Behind each side of a low indoor robot lie a drive wheel and electrics that staff must reach without lifting off the top cover, and on one side a flat radio antenna of 100 x 22 mm looks out. This part, 200 a year, closes that side and carries only itself and light knocks. Measured from the ground and the wheel's axle plane, the neighbouring skins, 4 mm thick, end 216.5 mm to either side at 25 mm height and 271.5 mm at 247 mm, along straight lines; the cover's rim hangs at 248 mm, M4 threads in the mounting plane lie at ±175 mm, 55 mm up, and ±248 mm, 237 mm up, and a dark pane of 172 x 72 mm that bears the antenna is bonded on from behind, centred 208 mm up.

The antenna looks out through the pane's opening, so a steel panel wouldn't cover it, but steel so close round it would narrow its view and could detune it. So this one is ABS sheet, coloured through so that scratches don't show a base coat. It stays flat and is simply cut out and countersunk, with no tool to pay for.

A thickness of 4 mm brings it flush with the skins beside it, and leaves depth for the sunk heads of four M4 screws: each cone takes 2.2 mm, with 1.8 mm of straight hole below.

The outline follows the neighbours with a seam of 1.5 mm at each slanted end. The upper edge stops at 247 mm, 1 mm under the cover's rim, so the panel comes straight out once its screws are undone. The opening for the pane measures 160 x 60 mm, which leaves 6 mm all round for the bond. Corners are rounded to 4 mm, inside and out, against cracks and sharp points.

The part in CadQuery (millimetres):

```python
"""Side panel, drawn lying on its back: x runs along the robot from the axle plane, y up from the ground, z outward from the mounting plane. In the names below, Y is the place along the robot and Z the height."""

import cadquery as cq

CLEAR = {3: 3.4, 4: 4.5, 5: 5.5, 6: 6.6, 8: 9, 10: 11}  # ISO 273 clearance holes
SUNK_HEAD = 2.24  # ISO 10642 head, in thread diameters
GROUND_GAP = 25
SKIN_T = 4
SKIN_TOP = 247
PANEL_FOOT_Y, PANEL_HEAD_Y = 215, 270  # half lengths of the side panel
SKIN_SCREW_Z = 237
PANEL_SCREWS = [(-248, SKIN_SCREW_Z), (248, SKIN_SCREW_Z), (-175, 55), (175, 55)]
WINDOW_L = 160
WINDOW_H = 60
WINDOW_Z = 208


window = (
    cq.Workplane("XY")
    .center(0, WINDOW_Z)
    .rect(WINDOW_L, WINDOW_H)
    .extrude(SKIN_T)
    .edges("|Z")
    .fillet(4)
)

panel = (
    cq.Workplane("XY")
    .polyline([
        (-PANEL_FOOT_Y, GROUND_GAP),
        (PANEL_FOOT_Y, GROUND_GAP),
        (PANEL_HEAD_Y, SKIN_TOP),
        (-PANEL_HEAD_Y, SKIN_TOP),
    ])
    .close()
    .extrude(SKIN_T)
    .edges("|Z")
    .fillet(4)
    .cut(window)
    .faces(">Z")
    .workplane(origin=(0, 0, SKIN_T))
    .pushPoints(PANEL_SCREWS)
    .cskHole(CLEAR[4], SUNK_HEAD * 4, 90)
)

result = panel
```
